A propeller motor for a racing drone needs its shaft. It joins a rotating bell to the propeller and runs in two bearings. Heights are from the motor's mounting face, upward.

- Bearing inner rings: 4 mm bore, 5.6 mm outside, at 0.2 to 4.2 and 9.5 to 13.5. The rotor must slide out for repair.
- Below the lower bearing: a 0.3 mm washer and a DIN 6799 clip, size 3.2, 0.6 mm thick. They sit in an 8 mm hole that is 4 mm deep, in the arm to which the motor is screwed.
- Bell: 5.5 mm bore from 15 to 17.5, pressed on.
- Propeller: 8 mm thick, 5.05 mm bore, resting on the bell. An M5 lock nut 6 mm high clamps it and needs thread showing above.
- 10 N upward pull at 27,000 rpm, plus crash blows on the propeller. Used outdoors, on damp grass.
- 8,000 a year.

The bearings need a true, hard journal and the weather calls for stainless, so the shaft is turned from 420, hardened and ground.

The journal is 3.995 mm, a slide fit in the 4 mm bearings: with the motor unscrewed from its arm and the clip pulled off sideways, the rotor comes out by hand. A groove 3.2 mm in diameter and 0.65 wide takes the clip right under the washer.

Above the upper bearing a 5.2 mm step bears on the inner ring only, inside its 5.6 mm edge, so blows from above go into the bearing without rubbing its shield. In a plain corner under the step, though, a grinding wheel leaves a radius; a bearing this small clears only about 0.1 mm, so its ring could ride on that radius and not on the step. A relief 0.5 mm wide and 0.1 mm deep in the journal, right under the step, lets the wheel run out. It is no deeper, since it already costs the shaft a seventh of its bending strength there. Next comes a 7 mm collar, 1 mm thick. The nut clamps propeller and bell against it, which holds both square and passes the torque between them by friction.

The bell's seat is 5.53 mm, a press of 0.03. The M5 end runs up to 33 mm, 1.5 mm above the nut. The top has a 2 mm bore, 7 mm deep.

The part in CadQuery (millimetres):

```python
"""Shaft. The nut clamps propeller and bell against the collar, which holds them square; the step under it bears on the upper bearing's inner ring."""

import cadquery as cq

BEARING_BORE = 4
BEARING_W = 4
BEARING_Z = (0.2, 9.5)
TUBE_TOP = BEARING_Z[1] + BEARING_W
BELL_CEILING = 15
SEAT_Z = 17.5
BELL_HOLE = 5.5
JOURNAL_D = BEARING_BORE - 0.005
SHAFT_END = -1.8
SHAFT_TOP = 33
M5 = 5
SHAFT_PRESS = 0.03
SHAFT_BORE = 2
SHAFT_BORE_L = 7
STEP_D, COLLAR_D, COLLAR_T = 5.2, 7, 1
RELIEF_W, RELIEF_DEPTH = 0.5, 0.1  # the grinding wheel runs out here, under the step
CLIP_GROOVE_D = 3.2
CLIP_GROOVE_W = 0.65
SHIM_T = 0.3
SHIM_Z = BEARING_Z[0] - 0.05 - SHIM_T


journal, seat, groove, collar = JOURNAL_D / 2, (BELL_HOLE + SHAFT_PRESS) / 2, CLIP_GROOVE_D / 2, BELL_CEILING - COLLAR_T
shaft = (
    cq.Workplane("XZ")
    .polyline([
        (0, SHAFT_END), (journal - 0.3, SHAFT_END), (journal, SHAFT_END + 0.3), (journal, SHIM_Z - CLIP_GROOVE_W), (groove, SHIM_Z - CLIP_GROOVE_W), (groove, SHIM_Z),
        (journal, SHIM_Z), (journal, TUBE_TOP - RELIEF_W), (journal - RELIEF_DEPTH, TUBE_TOP - RELIEF_W), (journal - RELIEF_DEPTH, TUBE_TOP),
        (STEP_D / 2, TUBE_TOP), (STEP_D / 2, collar), (COLLAR_D / 2, collar), (COLLAR_D / 2, BELL_CEILING), (seat, BELL_CEILING),
        (seat, SEAT_Z - 0.4), (M5 / 2, SEAT_Z - 0.1), (M5 / 2, SHAFT_TOP - 0.5), (M5 / 2 - 0.5, SHAFT_TOP), (SHAFT_BORE / 2, SHAFT_TOP),
        (SHAFT_BORE / 2, SHAFT_TOP - SHAFT_BORE_L), (0, SHAFT_TOP - SHAFT_BORE_L - 0.3 * SHAFT_BORE)])
    .close()
    .revolve(360, (0, 0, 0), (0, 1, 0))
)

result = shaft
```
